When a steriliser's lid stands open, the user looks at the underside of its plastic hood. This part closes that underside round the pressure lid, and carries the hood. Positions are from the lid's axis, x to the side and y to the rear.

At its rim, 1 mm below this part's underside, the hood's inner wall lies at x = ±287 and y = 310 mm; its front is a shallow arc with a round nose, 208 mm in radius about y = −66. The wall leans in by 4° on its way up, and by 9° at the nose. Seven 3.5 mm screws go up into the hood at (±277, −100), (±277, 285), (±178, 300) and (0, −264). The part is clamped on a ring of radii 202 to 227 mm by twelve M6 screws at 221 mm, in pairs 4.5° apart, centred every 60° from the x axis.

Hinge springs need free space from y = 250 within x = ±98, and the brackets from y = 283 within ±135. An M8 sensor hangs at a radius of 238 mm, front left at 45°, and seven 4 mm cables pass the rear edge at x = −144. A hand presses the nose down with up to 60 N. It is wiped with ethanol. 300 a year.

A flat sheet does everything asked: it covers, carries and wipes clean. It is laser-cut from 1.5 mm 304 and polished, with no folds.

The outline follows the hood's rim with a gap of 0.6 mm, or 0.9 mm at the nose. The leaning wall narrows this to 0.4 and 0.5 mm at the sheet's top edge, so the hood still drops over it without force. Corners are rounded to 10 mm. The opening in the middle has a radius of 203 mm, which leaves the sheet resting on almost the whole supporting ring. A stepped notch at the rear clears the springs and brackets, and a half-round one lets the cables through. The half-round runs into the notch's side, which alone would leave a sharp point of about 26° beside the cables, where a wiping hand can reach it. That point is therefore rounded to a radius of 1 mm.

The nose screw stands 37 mm outside the ring. If 60 N there spreads over a width of twice that, the sheet bends at about 80 MPa, well below the yield of 304. Holes are 6.6 mm for the M6 screws, 4 mm for the hood's and 8.4 mm for the sensor. The sensor's hole has no twin on the opposite side: nothing would fit in it, and it would let vapour and ethanol into the hood.

The model, in build123d:

```python
"""Liner."""

from math import asin, cos, degrees, radians, sin
from build123d import *

SKIN = 1.5
HINGE_Y = 305
ARM_X = 118
SEGMENTS = 6
CAP_IN = 202
BOLT_R = 221
BOLT_SKEW = degrees(asin(ARM_X / BOLT_R)) - 30
SENSOR_R = 238
HOOD_TOP = 108
LEDGE = (287, -213, -263, 310, 4, ((-290, 20), (20, 63), (255, 63), (330, 22)), (900, 70), 10)
CROWN = (208, -66, -274, 300, 9, ((-320, 91), (-140, HOOD_TOP), (330, HOOD_TOP)), (1200,), 14)
BLOCK_IN = 10
HOOD_BLOCKS = [(x * LEDGE[0], y, 90 - 90 * x) for x in (1, -1) for y in (-100, 285)] + [(x, LEDGE[3], 90) for x in (178, -178)]
NOSE_BLOCK = (0, CROWN[2] + 0.2, -90)
Z = Vector(0, 0, 1)
CUT = Mode.SUBTRACT


def polar(r, angle, z=0):
    return Vector(r * cos(radians(angle)), r * sin(radians(angle)), z)


def facing(at, way, x=None):
    """A place whose z axis points that way."""
    return Location(Plane(at, x_dir=x, z_dir=way))


def bore(d, *places, along=Z, length=30):
    """Cuts holes that are centred on the places."""
    with Locations(*[facing(Vector(p), along) for p in places]):
        Cylinder(d / 2, length, mode=CUT)


def plan(half, corner, nose, back):
    with BuildSketch() as s:
        with BuildLine():
            ThreePointArc((-half, corner), (0, nose), (half, corner))
            Polyline((half, corner), (half, back), (-half, back), (-half, corner))
        make_face()
    return s.sketch


LOOM_AT = (-144, HINGE_Y + 14)
SEGMENT_AT = [30 + 360 / SEGMENTS * k for k in range(SEGMENTS)]
LID_BOLTS = [polar(BOLT_R, angle + 30 + skew) for angle in SEGMENT_AT for skew in (BOLT_SKEW, -BOLT_SKEW)]
HOOD_SCREWS = [Vector(x, y) - polar(BLOCK_IN, angle) for x, y, angle in (*HOOD_BLOCKS, NOSE_BLOCK)]

half, corner, nose, back = LEDGE[:4]
with BuildPart() as p:
    with BuildSketch() as s:
        add(plan(half - 0.6, corner + 0.6, nose + 0.6, back - 0.6))
        fillet(s.vertices(), LEDGE[-1])
        with Locations((0, CROWN[1])):
            Circle(CROWN[0] - 0.9)
        Circle(CAP_IN + 1, mode=CUT)
        for width, y in ((196, 250), (270, 283)):
            with Locations((0, y)):
                Rectangle(width, 100, align=(Align.CENTER, Align.MIN), mode=CUT)
    extrude(amount=SKIN)
    bore(20, (LOOM_AT[0], back))
    # Rounds the sharp point between the cables' half-round and the notch
    fillet(p.edges().filter_by(Axis.Z).sort_by_distance((LOOM_AT[0] + 10, back, 0))[0], 1)
    bore(6.6, *LID_BOLTS)
    bore(4, *HOOD_SCREWS)
    bore(8.4, polar(SENSOR_R, 225))

result = p.part
```
